A robot's wheel, with motor and gear inside its hub, turns about this fixed axle, which is held at its outer end only. Outward from the tyre's middle plane, these 15 mm bores sit on it: wheel bearing (-38.8 to -29.8), 1 mm circlip (from -29.5), gear hub with a 5 x 5 x 10 key centred at -23, rotor bearings (-11 to -1), stator (-1 to 8), wheel bearing (10 to 19), seal sleeve (19 to 26), flange (26 to 36, its hole flattened 6 mm from the axis) and M15 x 1 nut (36 to 41). A 4 mm motor lead must run from the stator to the outer end and leave sideways at 33.7, opposite the flat. Sleeve and flange must come off over the lead's plug, and no water may creep in under the sleeve. The tyre, 120 mm in radius, brings 200 N upward, 120 N sideways and 11 N m. The yearly need is 80.

Everything on the axle has a 15 mm bore, so I turn one plain diameter of 14.98 mm from 303, which cuts well and stands wet soil. The only step is a collar 19 mm across and 2 mm wide. It fills the gap between stator and outer bearing, and locates both.

The lead sets the rest. An 8 mm bore runs in from the outer end and stops 1 mm outside the middle plane, so the inner end stays solid. A 5 x 10 mm window lets the lead in from the stator. A 5 mm slot, open at the end, lets it out sideways, and lets it straighten when sleeve and flange come off.

The slotted end is the weakest section, at 169 mm³. Without any help from the flange it would see 200 x 28 + 120 x 120 = 20 N m, or 118 MPa in bending, against about 205 at yield. The flat, keyseat and circlip groove follow their neighbours. A groove under the sleeve takes an O-ring.

CAD program (CadQuery, mm):

```python
"""Axle. Its outer end is slotted, so that flange, sleeve and shell come off over the lead and its plug. The lead comes in by the window and leaves by the slot."""

import cadquery as cq

TRACK = 282
LEAD = 0.5  # lead-in chamfer
B6002 = (15, 32, 9)
SLIP = 0.02
LINK_Y = 190
JOG = 13
PAD_Z = LINK_Y - JOG - TRACK / 2  # the link's inner face at the axle
AXLE_FLANGE_T = 10
AXLE_FLAT = 6
AXLE_BORE, AXLE_SHOULDER_D, AXLE_SHOULDER, AXLE_RING, AXLE_GROOVE_W = 8, 19, 2, (13, 1), 1.4
AXLE_NUT_H = 5
SHELL_FACE = 19
MOTOR_Z = SHELL_FACE - B6002[2]  # the outer bearing's seat
STATOR_Z = MOTOR_Z - AXLE_SHOULDER
CIRCLIP_Z, CIRCLIP_GROOVE = -29.5, 14.3  # DIN 471 15 x 1
HUB_PLAY = 0.3  # the inner bearing floats by this, so that the cap doesn't preload it
INNER_Z = CIRCLIP_Z - HUB_PLAY - B6002[2]  # the inner bearing's seat
AXLE_KEY, AXLE_KEY_Z, AXLE_KEY_DEPTH = (5, 10), -23, 3  # DIN 6885 A 5 x 5 x 10
WINDOW_W = 5
WINDOW_TOP = 11
WINDOW_BOTTOM = 1
SLOT_Z = 28


def keyseat(key, z, floor, height):
    """A key, lying along z, that stands on the plane x = floor."""
    plane = cq.Plane(origin=(floor, 0, z), xDir=(0, 0, 1), normal=(1, 0, 0))
    return cq.Workplane(plane).slot2D(key[1], key[0]).extrude(height)


AXLE_R = (B6002[0] - SLIP) / 2
AXLE_TOP, AXLE_NECK, AXLE_END = PAD_Z + AXLE_NUT_H, PAD_Z - AXLE_FLANGE_T, INNER_Z
AXLE_GROOVE_R, AXLE_GROOVE_Z = B6002[0] / 2 - 0.8 * AXLE_RING[1], (SHELL_FACE + AXLE_NECK) / 2
AXLE_SECTION = [
    (AXLE_BORE / 2, AXLE_TOP), (AXLE_BORE / 2, WINDOW_BOTTOM), (0, WINDOW_BOTTOM), (0, AXLE_END),
    (AXLE_R - LEAD, AXLE_END), (AXLE_R, AXLE_END + LEAD),
    (AXLE_R, CIRCLIP_Z - 0.05), (CIRCLIP_GROOVE / 2, CIRCLIP_Z - 0.05),
    (CIRCLIP_GROOVE / 2, CIRCLIP_Z + 1.05), (AXLE_R, CIRCLIP_Z + 1.05),
    (AXLE_R, STATOR_Z), (AXLE_SHOULDER_D / 2, STATOR_Z), (AXLE_SHOULDER_D / 2, MOTOR_Z), (AXLE_R, MOTOR_Z),
    (AXLE_R, AXLE_GROOVE_Z - AXLE_GROOVE_W / 2), (AXLE_GROOVE_R, AXLE_GROOVE_Z - AXLE_GROOVE_W / 2),
    (AXLE_GROOVE_R, AXLE_GROOVE_Z + AXLE_GROOVE_W / 2), (AXLE_R, AXLE_GROOVE_Z + AXLE_GROOVE_W / 2),
    (AXLE_R, AXLE_TOP - 0.7), (AXLE_R - 0.7, AXLE_TOP),
]
FLAT_X, FLAT_Z, SLOT_L = AXLE_FLAT - 0.03, AXLE_NECK - 0.5, AXLE_TOP + WINDOW_W - SLOT_Z

flat = (
    cq.Workplane("XY", origin=(-FLAT_X - AXLE_R / 2, 0, FLAT_Z))
    .box(AXLE_R, 2 * AXLE_R, AXLE_TOP - FLAT_Z, centered=(True, True, False))
)

axle = (
    cq.Workplane("XZ")
    .polyline(AXLE_SECTION)
    .close()
    .revolve(360, (0, 0, 0), (0, 1, 0))
    .cut(keyseat(AXLE_KEY, AXLE_KEY_Z, B6002[0] / 2 - AXLE_KEY_DEPTH, AXLE_KEY[0]))
    .cut(keyseat((WINDOW_W, WINDOW_TOP - WINDOW_BOTTOM), (WINDOW_TOP + WINDOW_BOTTOM) / 2, 2, AXLE_SHOULDER_D / 2))
    .cut(keyseat((WINDOW_W, SLOT_L), SLOT_Z + SLOT_L / 2, 2, AXLE_R))
    .cut(flat)
)

result = axle
```
